Each sprung drive of an indoor waiter robot hinges on a block under the 4 mm chassis plate, and 400 blocks are needed a year. From the plate's underside and the block's centre, the hinge axis runs crosswise 25 mm down, in two flanged bushes of 16 mm outside diameter with 3 mm flanges, between the drive's fork cheeks, which are 52 mm apart; the fork's web passes 20 mm behind the axis, from 16 above to 16 below it, and tips 5° each way. Four M6 screws come down through the plate at ±15 crosswise and ±9 fore and aft, round the head of an M8 cap screw (13 across, 8 high) that hangs below the plate at the centre, and the hinge brings 65 N upward, 66 N fore and aft and a twist of 11 N m.

The forces are small; the room is what shapes this block. I mill it from 6061-T6 flat bar, since the bushes need one straight bore parallel to the face that meets the plate.

It is 45.2 mm wide: 52 less two 3 mm flanges and 0.8 mm of play. It is 32 mm deep, because the fork's web closes to about 18.5 mm behind the axis when it tips. That leaves 8 mm of wall on each side of the bore. The height of 37 mm leaves 4 mm under it.

A pocket, 15 mm across and 9 deep, clears the M8 head and ends 8 mm above the bore. The M6 threads are 14 mm deep. Their drilled ends stop about 2 mm short of the bore, because the screws stand 9 mm off the axis. The bore's edges are chamfered 0.4 mm so that the bushes start straight.

The model, in CadQuery:

```python
"""Pivot block. Hangs under the chassis plate from z = 0."""

import math
import cadquery as cq

SIDES = (1, -1)  # either side of the centre, crosswise or fore and aft
PITCH = {3: 0.5, 4: 0.7, 5: 0.8, 6: 1, 8: 1.25}
CHASSIS_Z = 70
SWING_T = 4
SWING_W = 60
PIVOT_Z = 45
BUSH_D = 16
BUSH_FLANGE = 3
BLOCK = (SWING_W - 2 * SWING_T - 2 * BUSH_FLANGE - 0.8, 32, 37)
BLOCK_SCREWS, BLOCK_TAP, BLOCK_POCKET = [(i * 15, k * 9) for i in SIDES for k in SIDES], 14, (15, 9)


def turned(*outline):
    """A solid of revolution about z from points (radius, height)."""
    return cq.Workplane("XZ").polyline(outline).close().revolve(360, (0, 0, 0), (0, 1, 0))


def blind_hole(d, depth):
    """A tapped hole down from z = 0, with the drill's run-on and point."""
    core, drilled = (d - PITCH[d]) / 2, depth + 3 * PITCH[d]
    return turned((0, 0), (d / 2, 0), (d / 2, -depth), (core, -depth), (core, -drilled), (0, -drilled - core * math.tan(math.radians(20))))


block = (
    cq.Workplane("XY")
    .workplane(offset=-BLOCK[2])
    .box(*BLOCK, centered=(True, True, False))
    .faces(">X")
    .workplane(origin=(0, 0, PIVOT_Z - CHASSIS_Z))
    .hole(BUSH_D)
    .edges("%CIRCLE")
    .chamfer(0.4)
)
block = block.cut(cq.Workplane("XY").circle(BLOCK_POCKET[0] / 2).extrude(-BLOCK_POCKET[1]))  # for the head of the M8 cap screw
screw_hole = blind_hole(6, BLOCK_TAP)
for x, y in BLOCK_SCREWS:
    block = block.cut(screw_hole.translate((x, y, 0)))

result = block
```
